Lid for the terminal compartment at the rear of a stepper motor. The seam is z = 0, outward positive, seen from behind.
- The housing at the seam is a 110 mm square with 20.5 mm corner recesses, drawn in by 0.56 mm all round.
- Four M4 countersunk screws (90°, 9 mm heads) at (−27.5, −47.5) and its quarter turns; the heads mustn't stand out.
- The compartment's mouth leaves a circle free for centring, of radius 47.6 at the seam and barely less at 2 mm below it. The terminals and leads inside reach to 1 mm below the seam, within radius 43.
- A 2 mm rubber gasket, inside the screws, must be squeezed to 1.6 mm.
- The lid must be earthed through its fixing.
- IP56: a hose jet pushes with about 25 N.
- At most 8 mm above the seam; 5,000 a year.

Earthing asks for metal, and the recess, lip and countersinks all draw along one axis, so the cover is die-cast in A380 and needs no machining.

It is 5 mm thick at the rim, which takes the 2.25 mm deep countersinks and leaves 2.75 mm under them. The middle is dished to a 2.5 mm wall. That is ample for a 25 N jet, saves metal and adds air over the terminals.

The gasket's recess is 1.6 mm deep. Round each screw a land of 3.8 mm radius stays at full height and meets the housing. This stops the squeeze at the right value and makes the earth contact.

A round lip, 47.4 mm in radius and 2 mm deep, centres the cover in the mouth with 0.1 to 0.2 mm of play before the screws go in. The outer walls have 2° of draft and the top edge a 0.8 mm radius.

The part in CadQuery (millimetres):

```python
"""Cover. Its seam is at z = 0, its outer face on top."""

import math
import cadquery as cq

FRAME = 110
RECESS = 20.5  # along each corner, for the key of the mounting screw
RECESS_R = 9
RIDGE_R = 4
REAR_L = 40
COVER_L = 5
STOCK = 0.3  # on faces that are machined
REAR_DRAFT = 0.8
CORE_DRAFT = 3
CAST_R = 1
LEAD_IN = 0.5
SEAM_INSET = round((REAR_L + STOCK) * math.tan(math.radians(REAR_DRAFT)), 2)
COVER_SCREW_AT = (-27.5, 47.5)
COVER_DRAFT, COVER_EDGE_R = 2, 0.8
COVER_WALL = 2.5
COVER_HOLE_D, COVER_HEAD_D = 4.5, 9  # ISO 10642 M4
COVER_THROAT = COVER_L - (COVER_HEAD_D - COVER_HOLE_D) / 2
COVER_LIP_R, COVER_LIP_T, COVER_LIP = 47.4, 2, 2
GASKET_RIM = 0.9
GASKET_ROOM = 1.6
GASKET_CORNER_R = 2
COVER_LAND_R = 3.8  # bare metal round each screw bears on the shield, and earths the cover


def lean(depth, draft):
    """How far a drafted wall moves over its depth."""
    return depth * math.tan(math.radians(draft))


def pinwheel(x, y):
    """A point and its three quarter turns."""
    return [(x, y), (-y, x), (-x, -y), (y, -x)]


COVER_HOLES = pinwheel(COVER_SCREW_AT[0], -COVER_SCREW_AT[1])  # as seen from behind


def body_outline(inset):
    """The square section with a recess in each corner."""
    return (
        cq.Sketch()
        .rect(FRAME - 2 * inset, FRAME - 2 * inset)
        .rarray(FRAME, FRAME, 2, 2)
        .rect(2 * (RECESS + inset), 2 * (RECESS + inset), mode="s")
        .reset()
        .vertices("not (>X or <X or >Y or <Y)")
        .fillet(RECESS_R + inset)
        .reset()
        .vertices(">X or <X or >Y or <Y")
        .fillet(RIDGE_R - inset)
        .reset()
    )


def turned(points):
    """A round shape, from half of its section revolved about z."""
    return cq.Workplane("XZ").polyline(points).close().revolve(360, (0, 0, 0), (0, 1, 0))


def gasket_outline():
    """It passes inside the screws of the cover."""
    rim = (
        body_outline(SEAM_INSET + GASKET_RIM + GASKET_CORNER_R)
        .push(COVER_HOLES)
        .circle(COVER_LAND_R + GASKET_CORNER_R, mode="s")
        .reset()
        .clean()
        .wires()
        .val()
    )
    return cq.Workplane("XY").add(rim).toPending().offset2D(GASKET_CORNER_R)


def countersink():
    head, hole, throat = COVER_HEAD_D / 2, COVER_HOLE_D / 2, COVER_THROAT
    return turned([(0, 0), (hole + lean(throat, CORE_DRAFT), 0), (hole, throat), (head, COVER_L), (0, COVER_L)])


lip, ceiling = COVER_LIP_R, COVER_L - COVER_WALL
dish = lip - COVER_LIP_T - lean(ceiling + COVER_LIP, 2 * CORE_DRAFT)
cover = (
    cq.Workplane("XY")
    .placeSketch(body_outline(SEAM_INSET))
    .extrude(COVER_L, taper=COVER_DRAFT)
    .faces(">Z")
    .edges()
    .fillet(COVER_EDGE_R)
)
# recess for the gasket
cover = cover.cut(gasket_outline().extrude(GASKET_ROOM, taper=CORE_DRAFT))
# centring lip, and the dish inside it
cover = cover.union(
    turned([(0, -COVER_LIP), (lip - LEAD_IN, -COVER_LIP), (lip, LEAD_IN - COVER_LIP),
            (lip + 0.2, GASKET_ROOM), (0, GASKET_ROOM)])
)
cover = cover.cut(
    turned([(0, -COVER_LIP), (lip - COVER_LIP_T, -COVER_LIP), (dish, ceiling), (0, ceiling)])
    .faces(">Z")
    .edges()
    .fillet(CAST_R)
)
# countersinks for ISO 10642 M4
sunk = countersink().val()
cover = cover.cut(cq.Workplane("XY").pushPoints(COVER_HOLES).eachpoint(lambda loc: sunk.moved(loc)))

result = cover
```
